The top of a hanging robot's deck is closed by two covers that meet at x = 0. This one lies on the +x side, round the main switch. It must come off while the robot hangs, although a flange on the hub reaches over it.

In mm from the slewing axis; z = 0 is the face that the cover lies on.

- Hub on the slewing axis: 120 across, and it turns.
- Flange: turns with the hub, underside at z = 9, reaching up to 123 from the axis.
- Switch at (160, 0): bezel 62 across, knob up to z = 6.5, four M4 threads on an 80 circle at 45 degrees.
- Frame: M4 threads at x = 220, y = -120, 0 and 120.
- Pillars: M5 at (60, ±128).
- Neighbouring lids begin at y = ±136; the deck ends at x = 230.
- Two a year.

The way out decides this part. The cover has to rise over the knob, 6.5 mm high, and then slide outward under the flange at 9 mm. That leaves 2.5 mm for its thickness, so it is a flat 2 mm sheet without folds or ribs. Lifted by 6.8 mm it passes both.

For the same reason the hub's cut-out, 62 mm in radius, is open toward x = 0: the cover pulls straight off the hub and clears it by 2 mm while the robot slews.

The sheet is 227.75 x 270 mm of 5052-H32, laser-cut. It leaves 0.25 mm to the joint line and 1 mm to each lid. A 62.5 mm hole goes round the bezel. Nine clearance holes serve frame, pillars and switch; the pillar screws lie outside the flange, where a key reaches them.

CAD program (FreeCAD, mm):

```python
"""Isolator cover."""

import math

import FreeCAD as App
import Part
from FreeCAD import Vector

CLEAR = {2: 2.4, 2.5: 2.9, 3: 3.4, 4: 4.5, 5: 5.5, 6: 6.6, 8: 9, 10: 11}
SHEET = 2
DECK_X = 460
RAIL = 20  # slotted profile, 5 mm slots on a 20 mm grid
RAIL_X = (DECK_X - RAIL) / 2
PANEL_PLAY = 0.5
COVER_X, COVER_Y, COVER_SCREWS = DECK_X - 4, 270, (-120, 0, 120)
COVER_PILLAR = (60, 128)
ISOLATOR_X, ISOLATOR_D, ISOLATOR_PCD = 160, 62, 80
SLEW_RING_D = 120


def circle(pcd, count, start=0):
    """Locations on a bolt circle."""
    angles = [math.radians(start + 360 * k / count) for k in range(count)]
    return [Vector(pcd / 2 * math.cos(a), pcd / 2 * math.sin(a), 0) for a in angles]


ISOLATOR_SCREWS = circle(ISOLATOR_PCD, 4, 45)
holes = [(CLEAR[4], [Vector(ISOLATOR_X, 0, 0) + place for place in ISOLATOR_SCREWS]), (ISOLATOR_D + 0.5, [Vector(ISOLATOR_X, 0, 0)])]

fixings = [(CLEAR[4], [Vector(RAIL_X, y, 0) for y in COVER_SCREWS]), (CLEAR[5], [Vector(COVER_PILLAR[0], way * COVER_PILLAR[1], 0) for way in (-1, 1)])]

cover = Part.makeBox((COVER_X - PANEL_PLAY) / 2, COVER_Y, SHEET, Vector(PANEL_PLAY / 2, -COVER_Y / 2, 0))
cover = cover.makeFillet(1.5, [e for e in cover.Edges if e.BoundBox.ZLength > SHEET / 2])

cutters = [Part.makeCylinder(SLEW_RING_D / 2 + 2, SHEET + 2, Vector(0, 0, -1))]
for d, places in fixings + holes:
    for place in places:
        cutters.append(Part.makeCylinder(d / 2, SHEET + 2, place - Vector(0, 0, 1)))
cover = cover.cut(cutters)

result = cover
Part.show(result)
```
